Design a folding quadcopter's left rear motor arm, 100,000 a year; x runs from the hinge axis to the motor axis at 77 mm, z up from the arm's underside. It turns 120° on a 6 mm post between z 5.3 and 10.2, over a hull floor at z 4 reaching up to 15 mm from the hinge under the folded arm but only 5 mm under the open one; on stop walls 4.5 mm beside its centreline a spring nose of 1.75 mm radius, pressing with 14 N at 147° from x when open and 267° when folded, must hold it against 15 N mm. The motor seats at z 6 on three M1.6 holes on a 12 mm circle, its 18.5 mm bell starts 3.3 mm higher, its three 0.8 mm wires with a 1.6 by 6.2 mm plug run hidden to the hinge, a cover closes the underside, and the end must take 1.2 N upward and 8 N sideways.

Knocks decide the material: PC-ABS, injection moulded. The beam is 9.2 mm wide and 13 mm high with 1.2 mm walls, open below so that the core can leave and the wires can be laid in.

Near the hinge only 6 mm of height is left. There the neck stays solid except for a 3.4 mm wire channel and a narrow coring slot. Where the channel widens, the 8 N push gives 8 × 61 mm / 65 mm³ ≈ 8 MPa.

The 6.2 mm plug can't be threaded through this channel, so it is open below and the wires are laid in. As drawn, they are not hidden all the way: the cover starts at x 16.5, so under the open arm they lie bare for about 11 mm beyond the hull floor's edge. The arm can't close this gap itself, as a floor moulded across the channel would bar the plug. Before the arm is made, cover and hull must close it between them. The cover's designer is asked for a tongue 0.8 mm thick, flush with the neck's underside, that fills the channel's mouth from x 16.5 in to x 9.5; above its tip the channel is still 1 mm high, enough for the 0.8 mm wires. The hull's designer is asked for a lip on the floor, 1.2 mm thick with its top at z 4, reaching 10 mm from the hinge, from 1.5 mm on the nose side of the open arm's centreline to 3 mm on the tail side. It stays 0.2 mm under neck and tongue, and 0.7 mm clear of the front arm's leg, which stands beside it when folded; a lip as long as the gap would keep the front arm from folding.

The eye is 9.6 mm across with a 6.2 mm bore. Its two notches have 22° flanks, and the nose still rests on a flank at each stop: 14 N × tan 22° × 6.15 mm = 35 N mm, against 15 needed. A ramp below the open notch pushes the spring back in assembly.

The motor cup's rim ends at z 9, 0.3 mm under the bell. A window in its floor passes the plug. Four bosses take the cover's screws.

The part in CadQuery (millimetres):

```python
"""Rear arm left."""

import math
import cadquery as cq

WALL = 1.2
DRAFT, FINE = 1.0, 0.6  # degrees on skins; on ribs and bosses
PLAY = 0.2
SMALL_L = 5
SMALL_PILOT = 1.1
SMALL_BOSS = 3.1
REAR_OPEN, REAR_FOLD = 33, -120
POST_D = 6
POST_SHOULDER = 5
SHIM_T = 0.3
LEAF_T = 0.35
LEAF_R = 1.4
NOTCH_LIFT, NOTCH_FLANK, NOTCH_CREST, NOTCH_RAMP = 0.4, 22, 5, 0.5  # at each stop the nose is still on a notch's flank, and presses the arm on the stop
ARM_L, ARM_W, ARM_EAVE, ARM_RIDGE, RIDGE_W = 77, 9.2, 10.6, 13, 4
NECK_LOW, NECK_TOP, NECK_START, NECK_BLEND, RAMP_START, RAMP_END = 4.2, 10.2, 9, 2.4, 17.5, 22.5
ROOF_START, RIDGE_START, RIDGE_END, ROOF_END = 12, 17, 63, 67.5
EYE_D, EYE_LOW = 9.6, POST_SHOULDER + SHIM_T
ROOT_CHANNEL, ROOT_END, ROOT_FADE, ROOT_SLOT = 3.4, 13, 21, 1.2  # the neck is solid but for the wires' channel and a coring slot
CUP_D, CUP_H, CUP_SEAT = 18.8, 9, 6
CUP_WINDOW_W = 6.8  # in the cup's floor: the motor's plug passes it
ARM_SCREW_X, CUP_SCREW_R, CUP_SCREW_ANGLE, ARM_BOSS_Z = (28, 57), 5.5, 70, 2.4
LID_START = 16.5
MOUNT_PCD = 12
MOTOR_THREAD = 1.6


def polar(r, angle, about=(0, 0)):
    return about[0] + r * math.cos(math.radians(angle)), about[1] + r * math.sin(math.radians(angle))


def slope(angle):
    return math.tan(math.radians(angle))


def both(half):
    """The whole outline from its left half."""
    return [*half, *[(-x, y) for x, y in reversed(half)]]


def inset(points, by):
    """The outline with each side moved inward."""
    corners = [cq.Vector(*p) for p in points]
    sides = list(zip(corners, corners[1:] + corners[:1]))
    turn = math.copysign(1, sum(a.cross(b).z for a, b in sides))
    inward = [cq.Vector(0, 0, turn).cross(b - a).normalized() for a, b in sides]
    moved = []
    for k, p in enumerate(corners):
        a, b = inward[k - 1], inward[k]
        q = p + (a + b) * (by / (1 + a.dot(b)))
        moved.append((q.x, q.y))
    return moved


def pad(points, start, end, taper):
    """A sharp-cornered outline from one height to another; its sides lean in toward the end."""
    foot = [(x, y, start) for x, y in points]
    head = [(x, y, end) for x, y in inset(points, abs(end - start) * slope(taper))]
    sides = [[foot[k - 1], foot[k], head[k], head[k - 1]] for k in range(len(foot))]
    faces = [cq.Face.makeFromWires(cq.Wire.makePolygon(loop, close=True)) for loop in (foot, head, *sides)]
    return cq.Workplane(obj=cq.Solid.makeSolid(cq.Shell.makeShell(faces)))


def along(profile, half):
    """Extrudes a front view (x, z) to both sides."""
    return cq.Workplane("XZ").polyline(profile).close().extrude(half, both=True)


def cone(x, d, start, end, taper):
    """A round boss or hole of diameter d at the start, which narrows toward the end."""
    height, way = abs(end - start), math.copysign(1, end - start)
    return cq.Workplane(obj=cq.Solid.makeCone(
        d / 2, d / 2 - height * slope(taper), height, cq.Vector(x, 0, start), cq.Vector(0, 0, way)))


def cylinders(spots, d, start, end):
    return cq.Workplane("XY", origin=(0, 0, start)).pushPoints(spots).circle(d / 2).extrude(end - start)


def oblong(x0, x1, width, r, z):
    """A rounded rectangle, ready to extrude from height z."""
    outline = cq.Sketch().rect(x1 - x0, width).vertices().fillet(r)
    return cq.Workplane("XY", origin=((x0 + x1) / 2, 0, z)).placeSketch(outline)


ARM_UNDERSIDE = [(-10, EYE_LOW), (NECK_START - NECK_BLEND, EYE_LOW), (NECK_START, NECK_LOW), (RAMP_START, NECK_LOW), (RAMP_END, 0)]
MOTOR_AT = (ARM_L, 0)
MOTOR_SCREWS = [polar(MOUNT_PCD / 2, 120 * k, MOTOR_AT) for k in range(3)]
CUP_SCREWS = [polar(CUP_SCREW_R, way * CUP_SCREW_ANGLE, MOTOR_AT) for way in (1, -1)]
LID_SCREWS = [*[(x, 0) for x in ARM_SCREW_X], *CUP_SCREWS]
CUP_FLOOR = CUP_SEAT - WALL


def beam(depth):
    """The arm's beam with its bevelled back, or the channel so far inside it."""
    half, eave, ridge = ARM_W / 2 - depth, ARM_EAVE - depth * 0.45, ARM_RIDGE - depth
    root = [(NECK_START - NECK_BLEND, 0), (NECK_START - NECK_BLEND, EYE_LOW), (NECK_START - 1, EYE_LOW), (ROOT_FADE, ridge)] if depth else [
        (2, 0), (2, NECK_TOP), (ROOF_START, NECK_TOP), (RIDGE_START, ridge)]
    top = [(RIDGE_END - depth / 3, ridge), (ROOF_END - depth / 3, CUP_H - depth)]
    ends = [(ROOF_END + 0.1, CUP_FLOOR), (ARM_L, CUP_FLOOR)] if depth else [(ARM_L, CUP_H)]
    section = both([(half, 0), (half - eave * slope(DRAFT), eave), (RIDGE_W / 2 - depth * 0.4, ridge)])
    body = (
        cq.Workplane("YZ").polyline(section).close().extrude(ARM_L)
        .intersect(along([*root, *top, *ends, (ARM_L, 0)], ARM_W))
    )
    if depth:
        for side in (1, -1):
            cheek = [(0, side * ROOT_CHANNEL / 2), (ROOT_END, side * ROOT_CHANNEL / 2), (LID_START - 0.2, side * (half + 0.1)), (0, side * ARM_W)]
            body = body.cut(pad(cheek, 0, ARM_RIDGE, -FINE))
        slot = oblong(EYE_D / 2, ROOT_END + 1, ROOT_SLOT, 0.5, NECK_LOW).extrude(NECK_TOP - 2 - NECK_LOW, taper=FINE)
        body = body.union(slot)
    return body


NOSE_R = LEAF_R + LEAF_T
NOSE_SEAT = EYE_D / 2 + NOSE_R - NOTCH_LIFT  # from the pivot to the centre of the spring's nose, with the arm on a stop


def notches(start, fold):
    """The open and the folded notch: a floor, the flank that the nose bears on, and a bevelled crest."""
    touch = polar(NOSE_R, 180 - NOTCH_FLANK, (NOSE_SEAT, 0))
    floor, crest = [polar(along_flank, 90 - NOTCH_FLANK, touch) for along_flank in (-0.9, 0.25)]
    end = polar(1, 90 - NOTCH_CREST, crest)
    outline = [(floor[0], -EYE_D / 3), floor, crest, end, (NOSE_SEAT, end[1]), (NOSE_SEAT, -EYE_D / 3)]
    return [
        [polar(math.copysign(1, way) * v, 270 - stop, polar(u, 180 - stop)) for u, v in outline]
        for stop, way in ((start, -fold), (start + fold, fold))
    ]


NOTCHES = notches(REAR_OPEN, REAR_FOLD)

eye = cone(0, EYE_D, EYE_LOW, NECK_TOP, FINE)
for notch in NOTCHES:
    eye = eye.cut(pad(notch, EYE_LOW, NECK_TOP, -FINE))

# It pushes the spring's nose back as the arm goes down its post.
notch_ramp = pad(inset(NOTCHES[0], -NOTCH_RAMP), EYE_LOW, EYE_LOW + 2 * NOTCH_RAMP, 27)

arm = (
    beam(0)
    .union(cone(ARM_L, CUP_D, 0, CUP_H, DRAFT))
    .cut(along([*ARM_UNDERSIDE, (RAMP_END, -1), (-10, -1)], ARM_W))
    .cut(beam(WALL))
    .union(eye)
    .cut(notch_ramp)
    .cut(cone(0, POST_D + PLAY, EYE_LOW, NECK_TOP, -FINE))
    .cut(cone(ARM_L, CUP_D - 2 * WALL, 0, CUP_FLOOR, FINE))
    .cut(cone(ARM_L, CUP_D - 2 * WALL - 0.3, CUP_H, CUP_SEAT, FINE))
)
for x in ARM_SCREW_X:  # eight-sided bosses
    octagon = [polar(SMALL_BOSS / 2 + 0.1, 22.5 + 45 * k, (x, 0)) for k in range(8)]
    arm = arm.union(pad(octagon, ARM_BOSS_Z, ARM_RIDGE - WALL + 0.2, -FINE))
arm = (
    arm.union(cylinders(CUP_SCREWS, SMALL_BOSS, ARM_BOSS_Z, CUP_SEAT - 1))
    .cut(cylinders(LID_SCREWS, SMALL_PILOT, ARM_BOSS_Z, ARM_BOSS_Z + SMALL_L + 1))
    .cut(cylinders(MOTOR_SCREWS, MOTOR_THREAD + 0.3, CUP_FLOOR, CUP_SEAT))
    .cut(oblong(ARM_L - 7.4, ARM_L - 4, CUP_WINDOW_W, 1, CUP_FLOOR).extrude(CUP_SEAT - CUP_FLOOR))  # motor wires and their plug
)

result = arm
```
